- Links a push rod to the underside of a tipping parcel tray.
- Datum: the axis of the rod's pin.
- Tray carrier: a flat 2 mm plate with its underside 12.6 mm above the axis; reachable from above.
- Rod end: ball 9 mm wide with a 6 mm bore, in a head 18 mm across. Seen from the tray, the rod swings from 49° on one side of straight down to 10° on the other.
- Below: a fixed top plate, 6.9 mm under the axis when the tray is level, with a window 32 mm along the pin and 24 mm across it.
- Load: up to 250 N along the rod, at the start of a stroke with the heaviest parcel.
- Indoors, dusty, in sight when the tray is up.
- 40 pieces a year.

Height is short: 12.6 mm must hold half the rod's head, a web and the fixing. I mill the clevis from 6061 bar and anodise it black.

The slot is 9.1 mm wide for the 9 mm ball and reaches 10.1 mm above the pin. The head's radius is 9 mm, so it turns with 1.1 mm to spare under a 2.5 mm web. The carrier's plate, screwed flat on top, backs this web.

Each cheek is about 7 mm thick. The near one has a 6.1 mm clearance hole and the far one an M6 thread, so an ordinary screw is the pin and needs no nut. At 250 N the pressure on the cheeks is only 250/(2 x 6 x 7) = 3 MPa. Their ends are rounded to 6.5 mm about the pin, which keeps them just above the fixed plate.

The flange is 42 mm long and 6 mm thick. Four M4 threads, 30 mm apart along it and 16 mm across, take screws from above, clear of the cheeks.

The model, in CadQuery:

```python
"""Clevis. About the rod's pin, which runs along x."""

import math
import cadquery as cq

SIDES = (-1, 1)
FAR = 600


def sin(degrees):
    return math.sin(math.radians(degrees))


def cos(degrees):
    return math.cos(math.radians(degrees))


def four(x, y, about=(0, 0)):
    return [(about[0] + i * x, about[1] + j * y) for i in SIDES for j in SIDES]


SHEET = 2
TRAY_Z = 218
TRAY_WALL = 3.5
BASE_T = 10
CARRIER_TOP = TRAY_Z - TRAY_WALL - BASE_T
CARRIER_Z = CARRIER_TOP - SHEET
HINGE_Y = 145
HINGE_Z = 150
CRANK_R, ROD_L, LIFT_R, CRANK_Z = 46, 140, 120, 120
TILT = 2 * math.degrees(math.asin(CRANK_R / LIFT_R))
CRANK_Y = HINGE_Y - math.sqrt(ROD_L**2 + LIFT_R**2 - CRANK_R**2 - (HINGE_Z - CRANK_Z) ** 2)
ROD_ANGLE = math.degrees(math.atan2(HINGE_Z - CRANK_Z, HINGE_Y - CRANK_Y) + math.atan2(LIFT_R * cos(TILT / 2), ROD_L))
CRANK_PIN = (CRANK_Y - CRANK_R * cos(ROD_ANGLE), CRANK_Z - CRANK_R * sin(ROD_ANGLE))
LIFT_PIN = (CRANK_PIN[0] + ROD_L * cos(ROD_ANGLE), CRANK_PIN[1] + ROD_L * sin(ROD_ANGLE))
BALL_W = 9
CLEVIS_W, CLEVIS_L, CLEVIS_T, CLEVIS_R, CLEVIS_WEB, CLEVIS_ROOT_R, CLEVIS_SCREWS = 23, 42, 6, 6.5, 2.5, 3.2, four(8, 15)

CLEVIS_H = CARRIER_Z - LIFT_PIN[1]


def clevis_outline():
    return (
        cq.Workplane("YZ")
        .moveTo(-CLEVIS_R, 0)
        .threePointArc((0, -CLEVIS_R), (CLEVIS_R, 0))
        .lineTo(CLEVIS_R, CLEVIS_H - CLEVIS_T)
        .lineTo(CLEVIS_L / 2, CLEVIS_H - CLEVIS_T)
        .lineTo(CLEVIS_L / 2, CLEVIS_H)
        .lineTo(-CLEVIS_L / 2, CLEVIS_H)
        .lineTo(-CLEVIS_L / 2, CLEVIS_H - CLEVIS_T)
        .lineTo(-CLEVIS_R, CLEVIS_H - CLEVIS_T)
        .close()
    )


part = (
    clevis_outline()
    .extrude(CLEVIS_W / 2, both=True)
    .edges("|X")
    .filter(lambda e: abs(e.Center().y) < CLEVIS_L / 4 and e.Center().z > 1)
    .fillet(CLEVIS_ROOT_R)
)
part = part.cut(
    cq.Workplane("XY", origin=(0, 0, CLEVIS_H - CLEVIS_WEB)).rect(BALL_W + 0.1, FAR).extrude(-FAR)
)
part = part.cut(cq.Workplane("YZ").circle(6 / 2).extrude(CLEVIS_W, both=True))
part = part.cut(cq.Workplane("YZ", origin=(-CLEVIS_W / 2, 0, 0)).circle(6.1 / 2).extrude(CLEVIS_W / 2))

result = part.faces(">Z").workplane(origin=(0, 0, 0)).pushPoints(CLEVIS_SCREWS).hole(4)
```
